This is the fixed cross member of a wheel dolly. A hand pump sits in one end, and the slide of the moving leg runs in the other. Distances are from the pump end and the centreline.

1. The slide is a 76.2 mm square tube. It must run freely and bears on the rear wall at the mouth, which needs grease.
2. The moving leg closes against the far end, at 1060 mm.
3. The pump block is 76.2 mm square, with 4 mm corner chamfers, and fills the first 122 mm.
4. Top wall: a 19 mm filler neck at 39 mm, 22 mm to the rear; a 16.2 mm lock pin at 986 mm, central.
5. Rear wall: an M10 adjusting screw to be reached at 76 mm, 16 mm up; a 14.29 mm pedal shaft at 95.5 mm, 12 mm down.
6. Bending about the vertical axis is 4.6 kNm.
7. The fixed leg and brackets are welded on. It works outdoors. 1,000 a year.

The beam has to be a guide, a housing and a structural member, so a square tube does all three. I take 88.9 mm S355 tube with a 5.6 mm wall. Its 77.7 mm inside leaves 1.5 mm of play in all round slide and pump block. It must have no inside seam, or the slide would catch.

The weakest section is at the pedal shaft's hole, in the rear wall where bending is greatest. There 4.6 kNm gives about 110 MPa, a third of yield.

The tube is sawn to 1060 mm and drilled in a jig, each hole through one wall only: 22 mm for the filler neck and 12 mm for the adjusting screw. The holes for lock pin (16.5 mm) and pedal shaft (14.5 mm) are close fits, so they are drilled after welding, through the bosses outside. A grease nipple's M6 hole goes in the rear wall 30 mm from the mouth, where the slide bears. Powder coat covers the outside.

CAD program (FreeCAD, mm):

```python
"""Beam."""

import FreeCAD as App
import Part
from FreeCAD import Vector

BEAM, BEAM_WALL, BEAM_R, BEAM_L = 88.9, 5.6, 8.4, 1060
NIPPLE_X = BEAM_L - 30
NIPPLE_THREAD = 6
LOCK_X = 986
HOUSING_BORE = 16.5
FILL_X = 39
FILL_Y = 22
FILLER_NECK = 19
VALVE_X = 76
RELIEF_Z = 16
RELIEF_THREAD = 10
SPOOL_X = 95.5
SPOOL_Z = -12
SHAFT_HOLE = 14.5


def bar(width, r):
    box = Part.makeBox(width, width, BEAM_L, Vector(-width / 2, -width / 2, 0))
    upright = [e for e in box.Edges if e.BoundBox.ZLength > BEAM_L / 2]
    return box.makeFillet(r, upright)


def drill(at, direction, d, depth):
    return Part.makeCylinder(d / 2, depth, at, direction)


TOP = Vector(0, -1, 0)
SIDE = Vector(-1, 0, 0)

LOCK_BORE = Vector(0, BEAM / 2, LOCK_X), TOP, HOUSING_BORE, 8
SHAFT_BORE = Vector(BEAM / 2, SPOOL_Z, SPOOL_X), SIDE, SHAFT_HOLE, 8
NIPPLE_HOLE = Vector(BEAM / 2, 0, NIPPLE_X), SIDE, NIPPLE_THREAD, 8
BEAM_HOLES = [
    (Vector(FILL_Y, BEAM / 2, FILL_X), TOP, FILLER_NECK + 3, 8),
    (Vector(BEAM / 2, RELIEF_Z, VALVE_X), SIDE, RELIEF_THREAD + 2, 8),
]
holes = [*BEAM_HOLES, LOCK_BORE, SHAFT_BORE, NIPPLE_HOLE]

result = bar(BEAM, BEAM_R).cut(bar(BEAM - 2 * BEAM_WALL, BEAM_R - BEAM_WALL))
for hole in holes:
    result = result.cut(drill(*hole))

Part.show(result)
```
